A press brake is tightened by a spring on a vertical rod, which pulls up the loose end of the brake band. The spring needs a fixed seat on the side of the frame.

Datum: the rod's axis, at the height of the spring's lower end.
- The frame's pad is a vertical face 30 mm from the axis. It is 50 mm wide and reaches from 5 mm above the datum to 85 mm below, on 35 mm of ductile iron
- Rod: M12, rising and falling 14 mm each turn and swaying slightly to the front and back
- Below, a clevis joins the rod to the band. Its lock nut, 21 mm across corners, has its top 93 mm below the datum at its lowest and 79 mm at its highest; as the brake lining wears, by up to 3 mm, the nut comes to stand up to 12 mm higher
- Spring: 28 mm outside, 19 mm inside, pressing down with up to 400 N, 65 times a minute at most
- Band and rod are assembled on the bench and brought up to the frame from the side
- Oil and dust; hand tools only
- Make 60 a year

What is asked for is a small shelf with a way through for the rod. I mill an angle from S235 bar and paint it; at 60 a year that needs no special tooling.

The shelf is 40 mm wide and 22 mm thick, and reaches 48 mm from the pad, 4 mm past the spring. Its slot is 15 mm wide, which gives the 12 mm rod 1.5 mm on each side to sway. The slot is open at the shelf's outer edge, so the finished band and rod push straight in; a closed hole would mean threading the rod through from below.

Two M10 screws hold the leg, under the shelf and behind the rod. The leg is 10 mm thick, so the upper screw's head ends 22.5 mm from the pad and the rod passes 1.5 mm in front of it. A leg over 11.5 mm would make them touch. The lower screw is countersunk, to stay out of the way of the clevis nut: a plain head would reach down to 76 mm below the datum, and the nut, whose corners come within 19.6 mm of the pad, rises to 79 mm with a new lining but to 67 mm with a worn one, so it would strike the head after 0.8 mm of wear. The lower hole is countersunk at 90° to 22.4 mm, so its M10 screw lies flush with the leg and the nut passes 9.6 mm in front of it. No spring washer fits under this screw, so its thread gets thread locker. At the upper screw hole the bending stress is 400 N x 30 mm / 483 mm³ = 25 N/mm².

The part in CadQuery (millimetres):

```python
"""Brake post."""

import cadquery as cq

PAD_Y = 220
DRUM_Y = 222
DRUM_W = 56
BRACKET_T, BRACKET_W, BRACKET_H, BRACKET_SHELF, BRACKET_TIP, BRACKET_HOLES = 10, 40, 82, 22, 18, (40, 68)
BRAKE_Y = DRUM_Y + DRUM_W / 2
POST_SLOT = 15
SCREW_SINK = 22.4  # for a countersunk M10
METRIC = {3: (0.5, 3.4, 5.5, 2, 2.4, (3.2, 7, 0.5)), 4: (0.7, 4.5, 7, 2.8, 3.2, (4.3, 9, 0.8)), 5: (0.8, 5.5, 8, 3.5, 4.7, (5.3, 10, 1)),
          6: (1, 6.6, 10, 4, 5.2, (6.4, 12, 1.6)), 8: (1.25, 9, 13, 5.3, 6.8, (8.4, 16, 1.6)), 10: (1.5, 11, 16, 6.4, 8.4, (10.5, 20, 2)),
          12: (1.75, 13.5, 18, 7.5, 10.8, (13, 24, 2.5)), 16: (2, 17.5, 24, 10, 14.8, (17, 30, 3)), 20: (2.5, 22, 30, 12.5, 18, (21, 37, 3)),
          24: (3, 26, 36, 15, 21.5, (25, 44, 4))}

BRACKET_SCREWS = [(0, -z) for z in BRACKET_HOLES]


def angle_block(reach):
    """An angle that hangs on the face x = 0, with its shelf under z = 0."""
    tip = -reach - BRACKET_TIP
    return (
        cq.Workplane("XZ")
        .polyline([(0, 0), (tip, 0), (tip, -BRACKET_SHELF), (-BRACKET_T, -BRACKET_SHELF), (-BRACKET_T, -BRACKET_H), (0, -BRACKET_H)])
        .close()
        .extrude(BRACKET_W / 2, both=True)
        .edges("|Y")
        .edges(cq.selectors.NearestToPointSelector((-BRACKET_T, 0, -BRACKET_SHELF)))
        .fillet(9)
        .edges("|Y")
        .edges(cq.selectors.NearestToPointSelector((-BRACKET_T, 0, -BRACKET_H)))
        .fillet(2)
        .edges("|Y")
        .edges("<X")
        .fillet(2)
        .copyWorkplane(cq.Workplane("YZ"))
        .pushPoints(BRACKET_SCREWS)
        .hole(METRIC[10][1], BRACKET_T)
    )


POST_REACH = BRAKE_Y - PAD_Y

# The lower screw lies flush with the leg, as the clevis nut rises in front of it
LOWER_SINK = cq.Solid.makeCone(SCREW_SINK / 2, 0, SCREW_SINK / 2, cq.Vector(-BRACKET_T, 0, -BRACKET_HOLES[1]), cq.Vector(1, 0, 0))

result = (
    angle_block(POST_REACH)
    .copyWorkplane(cq.Workplane("XY", origin=(-1.5 * POST_REACH, 0, 0)))
    .slot2D(POST_REACH + POST_SLOT, POST_SLOT)
    .cutBlind(-BRACKET_SHELF)
    .cut(LOWER_SINK)
)
```
